Castings vary in weight, so a robot's forearm needs small weights that can be added or left off to trim its balance. Three hang on the flat side of its counterweight, one above another at 163 mm pitch, 1,200 a year in all. Each should weigh at least 2.5 kg and must not work loose or turn as the arm swings. Measured from its M16 thread, there is an M8 thread 105 mm behind; the flat ground runs 160 mm back and 145 mm forward, and ends 74 mm above the top thread and below the bottom one.

A flat steel plate is the cheapest weight here, and S235 is plenty because it carries only itself. At 288 by 124 by 10 mm it weighs 2.8 kg. The height leaves 39 mm between neighbours, so each comes off alone, and the length stays on the flat ground.

The M16 bolt carries the plate through a 17.5 mm hole. The M8 screw, in a 9 mm hole 105 mm behind, stops it turning. Both holes and the outline come from one laser cut. Corners have a 12 mm radius and the plates are tumbled, since people handle them during trimming, then powder-coated.

The part in build123d (millimetres):

```python
"""Trim plate."""

import math
from dataclasses import dataclass
from build123d import *

TRIM_T = 10
TRIM_SCREW_X = -105
TRIM_SIDE = [(-152, -62, 12), (136, -62, 12), (136, 62, 12), (-152, 62, 12)]
PITCH = {3: 0.5, 4: 0.7, 5: 0.8, 6: 1, 8: 1.25, 10: 1.5, 12: 1.75, 14: 1.5, 16: 2, 20: 2.5, 22: 1.5, 23: 1, 24: 3, 30: 2, 50: 1.5, 58: 2}  # 14, 22, 23, 30, 50 and 58 are fine threads
CLEAR = {3: 3.4, 4: 4.5, 5: 5.5, 6: 6.6, 8: 9, 10: 11, 12: 13.5, 16: 17.5, 20: 22, 24: 26}


def facing(way, level, u=0, v=0):
    """A plane that looks along way ("+Y"), at that level. Its points are (x, z) on "-Y", (-x, z) on "+Y", (y, z) on "+X", (-y, z) on "-X", (x, y) on "+Z", (x, -y) on "-Z"; u and v shift it in the piece's own two other axes."""
    origin = {"X": (level, u, v), "Y": (u, level, v), "Z": (u, v, level)}[way[1]]
    across = {"+X": (0, 1, 0), "-X": (0, -1, 0), "+Y": (-1, 0, 0), "-Y": (1, 0, 0), "+Z": (1, 0, 0), "-Z": (1, 0, 0)}[way]
    return Plane(origin, across, [int(way[0] + "1") * (axis == way[1]) for axis in "XYZ"])


def corners(points):
    """Each corner (x, y) or (x, y, radius) of a closed outline as the start, middle and end of its arc, and the radius (negative where it turns right)."""
    out = []
    for before, here, after in zip(points[-1:] + points[:-1], points, points[1:] + points[:1]):
        p, r = Vector(*here[:2]), here[2] if len(here) > 2 else 0
        a, b = (Vector(*before[:2]) - p).normalized(), (Vector(*after[:2]) - p).normalized()
        half = math.radians(a.get_angle(b)) / 2
        run = r / math.tan(half)
        out.append((p + a * run, p + (a + b).normalized() * (r / math.sin(half) - r), p + b * run, math.copysign(r, b.cross(a).Z)) if r else (p, p, p, 0))
    return out


def chamfered(points):
    """The outline with two plain corners in place of each chamfered one."""
    out = []
    for before, here, after in zip(points[-1:] + points[:-1], points, points[1:] + points[:1]):
        p, size = Vector(*here[:2]), -sum(here[2:])
        out += [tuple(p + (Vector(*q[:2]) - p).normalized() * size)[:2] for q in (before, after)] if size > 0 else [here]
    return out


def leftward(points):
    return points if sum(a[0] * b[1] - a[1] * b[0] for a, b in zip(points, points[1:] + points[:1])) > 0 else points[::-1]


def outline(points, plane=Plane.XY):
    """A face on the plane through corners with their radii."""
    points = leftward(chamfered(points))
    turns, edges = corners(points), []
    for (start, middle, end, r), following, p, q in zip(turns, turns[1:] + turns[:1], points, points[1:] + points[:1]):
        assert (following[0] - end).dot(Vector(q[0] - p[0], q[1] - p[1])) > -1e-4, f"the radii at {p} and {q} overlap"
        if r:
            edges.append(Edge.make_three_point_arc(start, middle, end))
        if (following[0] - end).length > 1e-6:
            edges.append(Edge.make_line(end, following[0]))
    return plane.from_local_coords(Face(Wire(edges)))


def section(points, plane=Plane.XY):
    """Half of a round body's section, as radius and height over the plane."""
    return outline(points, Plane(plane.origin, plane.x_dir, -plane.y_dir))


@dataclass
class Holes:
    """Holes from the plane down to depth: of diameter d, or tapped. face: a spot face or counterbore of that diameter, from high down to the plane."""
    plane: Plane
    spots: list
    depth: float
    d: float = 0
    tap: int = 0
    through: bool = False
    ream: bool = False
    face: float = 0
    high: float = 0
    pointed: bool = False

    @property
    def drill(self):
        return round(self.tap - PITCH[self.tap] + 0.01, 1) if self.tap else self.d

    @property
    def drilled(self):
        return self.depth + (math.ceil(2 * PITCH[self.tap]) if self.tap and not self.through else 0)

    def room(self):
        r, core, point = (self.tap or self.d) / 2, self.drill / 2, [(0, -self.depth)]
        if (self.d > 25 or self.pointed) and not self.through:  # the drill leaves its point
            point = [(r - 0.2, -self.depth), (0, -self.depth - 0.6 * (r - 0.2))]
        mouth = [(0, self.high), (self.face / 2, self.high), (self.face / 2, 0), (r, 0)] if self.face else [(0, self.high), (r, self.high)]
        floor = [(r, -self.depth), (core, -self.depth), (core, -self.drilled), (0, -self.drilled)] if self.drilled > self.depth else [(r, -self.depth), *point]
        tool = Solid.revolve(section(mouth + floor), 360, Axis.Z)
        return [tool.moved(place) for place in self.places()]

    def places(self, lift=0):
        """Where screws stand in these holes."""
        return [self.plane.location * Pos(x, y, lift) for x, y in self.spots]

    def threads(self):
        return [{"male": False, "d": self.tap, "pitch": PITCH[self.tap], "from": list(p.position), "to": list((p * Pos(0, 0, -self.depth)).position)} for p in self.places()]


def clear(plane, spots, size, depth, **more):
    """Clearance holes for screws of that size, right through."""
    return Holes(plane, spots, depth, CLEAR[size], through=True, **more)


def machine(cuts):
    """Takes the features' rooms out of the piece: faces and bores first, then holes."""
    for holes in (False, True):
        if rooms := [room for feature in cuts if isinstance(feature, Holes) == holes for room in feature.room()]:
            add(rooms, mode=Mode.SUBTRACT)


TRIM_BOLT, TRIM_SCREW = (clear(facing("+Z", TRIM_T), [(x, 0)], size, TRIM_T) for x, size in ((0, 16), (TRIM_SCREW_X, 8)))

with BuildPart() as plate:
    extrude(outline(TRIM_SIDE), TRIM_T)
    machine([TRIM_BOLT, TRIM_SCREW])

result = plate.part
```
